Cooling water leaves a rack-mounted RF generator through this fitting in the rear panel. Distances are taken inward from the panel's inner face.

- Panel: 2 mm sheet with a 25 mm hole.
- Outside: a G1/4 port to ISO 1179-1 for the user's male union, with 13 mm of full thread and a flat seal face 22 mm across.
- Inside: a soft copper tube, 10 mm outside and 8 mm inside, ends at 26 mm and is silver brazed.
- A 16 mm plate begins at 1 mm. Its slot, 30.4 mm wide and 44 mm deep, surrounds the fitting and is there to take the union's tightening torque.
- A paddle flow switch screws in from above the plate, at 12 mm, 30° off vertical: M10 x 1, seat 14 mm across, paddle 6 mm wide, reaching 17 mm in from the seat.
- 4.5 L/min, proved at 8 bar; no aluminium may be wetted.
- 600 a year.

A union's torque would twist the soft tube, so the body is a 30 mm hexagon whose flats bear in the plate's slot with 0.4 mm of play. It is turned from hexagon bar, which supplies those flats ready made. C360 brass cuts freely and takes silver braze.

The hexagon's shoulder rests on the panel's inner face. An M24 x 1.5 spigot passes through the hole for a lock nut. The 3 mm relief behind its thread is longer than the panel is thick, so the nut can close on the sheet. A 1 mm chamfer leaves the 22 mm seal face.

Behind the G1/4 thread the bore stays 11.8 mm wide, to 35 mm from the outer end. At the axis the paddle has 2.9 mm free on each side; in an 8 mm bore it would have 1 mm. The switch seats on a flat 17 mm wide. The tube's socket is 10.1 mm, a 0.05 mm braze gap all round, and ends at an 8 mm bore that matches the tube's.

The model, in build123d:

```python
"""Outlet fitting.

z = 0 is the panel's inner face and +z points outward, so distances inward are negative.
+y points to the flow switch; in place it leans 30 degrees off vertical.
"""

from build123d import *

FITTING_AF, FITTING_L, SPIGOT_D, SPIGOT_L, SOCKET_D, SOCKET_L, WATER_BORE = 30, 36, 24, 16, 10.1, 10, 8
G_THREAD = 13.16
G_CORE = 11.8
G_DEPTH = 17
CHAMBER_DEPTH = 35
RELIEF, FLOW_PORT_D, FLOW_PORT_Z, FLOW_PORT_DEPTH = (21.7, 3), 10, -12, 12
UPRIGHT = Rot(90, 0, 0)
STAND = (Align.CENTER, Align.CENTER, Align.MIN)


def boss(d, height, z=0, at=((0, 0),), mode=Mode.ADD):
    with Locations((0, 0, z)), Locations(*at):
        Cylinder(d / 2, height, align=STAND, mode=mode)


def holes(d, at=((0, 0),), depth=None):
    with Locations(*at):
        Hole(d / 2, depth)


def hexagon(across, height, z=0):
    with BuildPart() as part:
        with BuildSketch(Plane.XY.offset(z)):
            RegularPolygon(across / 2, 6, major_radius=False)
        extrude(amount=height)
    return part.part


def make_inlet_fitting():
    with BuildPart() as part:
        add(hexagon(FITTING_AF, FITTING_L, -FITTING_L))
        boss(*RELIEF)
        boss(SPIGOT_D, SPIGOT_L - RELIEF[1], RELIEF[1])  # M24 x 1.5; its end is the seal face, 22 across
        chamfer(part.edges().sort_by(Axis.Z)[-1], 1)
        holes(G_THREAD, [(0, 0, SPIGOT_L)], G_DEPTH)
        holes(G_CORE, [(0, 0, SPIGOT_L)], CHAMBER_DEPTH)
        holes(SOCKET_D, [(0, 0, -FITTING_L)], SOCKET_L)
        holes(WATER_BORE)
    return part.part


with BuildPart() as part:
    add(make_inlet_fitting())
    holes(FLOW_PORT_D, [Pos(0, FITTING_AF / 2, FLOW_PORT_Z) * UPRIGHT], FLOW_PORT_DEPTH)  # M10 x 1

result = part.part
```
